One tension member runs through the bore of a ceramic resistor body and pulls its two end feet together. Measure everything from the middle of the body.

- Bore: 18 mm. Holes in the feet: 5.5 mm.
- At each end an M5 × 0.8 hex nut sits from 92.3 to 97.0 mm.
- An M5 cap nut is jammed against it, with 6 mm of usable thread depth.
- The ceramic's length strays, so both nuts may sit 0.9 mm further in or out.
- The cap nut needs at least 3 mm of full thread and must never bottom.
- Tension: 500 N.
- The bore runs near 300 °C, in open cabinet air.
- 20,000 a year.

The nuts fix the thread and the 5.5 mm holes allow a plain 5 mm bar, so no diameter has to be turned. Bright S235 bar is cut to length, chamfered 0.5 mm and threaded at both ends with a die head. At 500 N the thread's 14.2 mm² carries 35 MPa, so a stronger steel would gain nothing.

Length is the real choice. At 203 mm, each end stands 4.5 mm inside its cap nut. As the ceramic strays, this becomes 3.6 to 5.4 mm. The least case leaves 3.1 mm of full thread behind the chamfer, and the greatest stays 0.6 mm short of the bottom.

Each thread is 16 mm long and starts 85.5 mm from the middle, well inboard of the hex nut in its innermost place. The bar is nickel plated against the heat in the bore, and the threads are cut 0.02 mm under size to make room for the plating.

The part in FreeCAD (millimetres):

```python
"""Tie rod."""

import FreeCAD as App
import Part
from FreeCAD import Vector

TUBE_L = 182
MICA_T = 0.5
FOOT_T = 1.2
DISH_H = 3
FOOT_Z = TUBE_L / 2 + MICA_T
THREAD_D = 5
ROD_CHAMFER = 0.5
WASHER_T = 1
SPRING_T = 1.6
NUT_H = 4.7
WASHER_Z = FOOT_Z + FOOT_T - DISH_H
SPRING_Z = WASHER_Z + WASHER_T
NUT_Z = SPRING_Z + SPRING_T
CAP_Z = NUT_Z + NUT_H
CAP_GRIP = 4.5  # of the rod in each cap nut, 3.6 to 5.4 as the fired tube's length strays
ROD_L = 2 * (CAP_Z + CAP_GRIP)

rod = Part.makeCylinder(THREAD_D / 2, ROD_L, Vector(0, 0, -ROD_L / 2))
rod = rod.makeChamfer(ROD_CHAMFER, [e for e in rod.Edges if isinstance(e.Curve, Part.Circle)])

result = rod
Part.show(result)
```
